A wheelchair's backrest stands on two round posts, each above a square post of the frame. This part joins one pair and lets the backrest come off. Ten a year.

Datum: the top of the square post.

- Square post: steel box tube, 25 x 25 mm with 2 mm walls, open at the top.
- Two M6 bolts cross it from side to side, 75 and 115 mm below the datum. They will be done up tight, and must not draw the tube's walls in.
- Round post: steel tube, 20 mm in diameter with a 2 mm wall. It starts within 5 mm above the datum, on the same axis, and is joined to this part for good.
- Load: 300 N backward, 260 mm above the datum.
- Indoor use.

Tight cross bolts need something solid inside the square tube, so the part is a bar rather than a sleeve. S355 welds to the round post, and turning makes all its diameters.

The lower pin is 20.6 mm, which leaves 0.4 mm in the tube's 21 mm bore. At its mouth it sees 300 N x 260 mm = 78 N m, or 91 MPa. It reaches 130 mm down, 15 mm beyond the lower bolt. Both bolt holes are 6.6 mm.

A 30 mm collar, 3 mm thick, rests on the square post and sets the height while the bolts go in. It stands 5 mm out all round the round tube, which gives the weld a ledge. Above it, a 15.6 mm spigot enters the tube's 16 mm bore for 25 mm and holds it straight for welding. The ends are chamfered to start them in their tubes.

The model, in build123d:

```python
"""Back foot."""

import math
from build123d import *

X = Vector(1, 0, 0)
CUT = Mode.SUBTRACT
CLEAR = {3: 3.4, 4: 4.5, 5: 5.5, 6: 6.6, 8: 9}  # clearance holes to ISO 273
SEAT_FIT = 0.01  # k6 bearing seats stand this much over size
BORE_FIT = 0.01  # M7 bores for bearings and dowels lie this much under size
PUSH_FIT = 0.01  # H7 bores lie this much over size and h6 journals under it, where a bearing's ring goes in by hand
SLIP = 0.03  # clearance of keyed and sliding seats, taken off the shaft
CASTER_BEAD_R = 51
CASTER_BEAD_W = 50
CASTER_BEARING_Z = 21
STEM_D = 17
HEAD_BORE = 40
STEM_BEARING_W = 12
WALL = 2
POST = 25
REAR_POST_TOP = 540
SOCKET_PIN = POST - 2 * WALL - 0.4
HANGER_POST_TOP = 437
HANGER_SLOT = (6.1, 10)
MODULE = 1.5
PINION_TEETH = 18
GEAR_TEETH = 54
WHEEL_TEETH = 40
WORM_WHEEL_R = MODULE * WHEEL_TEETH / 2
LAY_X = -MODULE * (PINION_TEETH + GEAR_TEETH) / 2
BOX_FRONT = -130
WORM_WHEEL_W = 14
WORM_AT = BOX_FRONT - LAY_X
NEAR_BEARING = WORM_AT + 30
SPIGOT = 3
HANGER_Z = 453
HANGER_HEAD_D = 34
BACK_D = 20
BACK_COLLAR = 3
BACK_BOLTS = (425, 465)
LAPTOP = (322, 222, 13)
LAPTOP_LID = (212, 6)


def outline(points):
    """A polygon; a third number rounds that corner."""
    with BuildSketch() as sketch:
        with BuildLine():
            Polyline(*[p[:2] for p in points], close=True)
        make_face()
        for p in points:
            if len(p) > 2 and p[2]:
                fillet(sketch.vertices().sort_by_distance((*p[:2], 0))[0], p[2])
    return sketch.sketch


def holes(d, spots, way, length, point=False):
    """Holes from each spot along way; a blind one ends in the drill's 140 degree point."""
    tools = [Solid.make_cylinder(d / 2, length, Plane(p, z_dir=way)) for p in spots]
    if point:
        tools += [Solid.make_cone(d / 2, 0, d / 2 * math.tan(math.radians(20)), Plane(Vector(p) + way * length, z_dir=way)) for p in spots]
    add(tools, mode=CUT)


def across(d, spots, way, width):
    """Holes through a width that lies about each spot."""
    holes(d, [Vector(p) - way * (width / 2) for p in spots], way, width)


def chamfered(profile):
    """The (radius, z) corners of a turned section; a third number chamfers that corner."""
    out = []
    for k, p in enumerate(profile):
        if len(p) == 2:
            out.append(p)
            continue
        for q in (profile[k - 1], profile[(k + 1) % len(profile)]):
            f = p[2] / math.dist(p[:2], q[:2])
            out.append((p[0] + (q[0] - p[0]) * f, p[1] + (q[1] - p[1]) * f))
    return out


def turned(profile, mode=Mode.ADD):
    revolve(Plane.XZ * outline(chamfered(profile)), Axis.Z, mode=mode)


_r, _w = (HEAD_BORE - BORE_FIT) / 2, STEM_BEARING_W
_r, _k = (STEM_D - PUSH_FIT) / 2, (STEM_D + SEAT_FIT) / 2
_b, _w, _z, _r = CASTER_BEAD_R, CASTER_BEAD_W / 2, CASTER_BEARING_Z, (22 - BORE_FIT) / 2
WORM_BORE = 28
_r, _w = WORM_WHEEL_R + 1.5 * MODULE, WORM_WHEEL_W / 2
SLEEVE_GROOVE = (26.4, 1.3)
_r, _g, _w, _l = (WORM_BORE - SLIP) / 2, SLEEVE_GROOVE[0] / 2, SLEEVE_GROOVE[1] / 2, -SPIGOT - NEAR_BEARING - 8 - 0.2
HEAD_ROOF = HANGER_POST_TOP - HANGER_Z
HANGER_PIN_Z, _r = HEAD_ROOF - HANGER_SLOT[1] + 4, HANGER_HEAD_D / 2
_z, _r = BACK_BOLTS[0] - 15 - REAR_POST_TOP, BACK_D / 2 - WALL - 0.2
BACK_FOOT = [(0, _z), (SOCKET_PIN / 2, _z, 1), (SOCKET_PIN / 2, 0), (15, 0, 0.5), (15, BACK_COLLAR, 0.5), (_r, BACK_COLLAR), (_r, BACK_COLLAR + 25, 1), (0, BACK_COLLAR + 25)]
_z = -(LAPTOP_LID[1] + LAPTOP[2]) / 2

# Solid, so that the bolts clamp the square post on it
with BuildPart() as part:
    turned(BACK_FOOT)
    across(CLEAR[6], [(0, 0, z - REAR_POST_TOP) for z in BACK_BOLTS], X, SOCKET_PIN + 1)

result = part.part
```
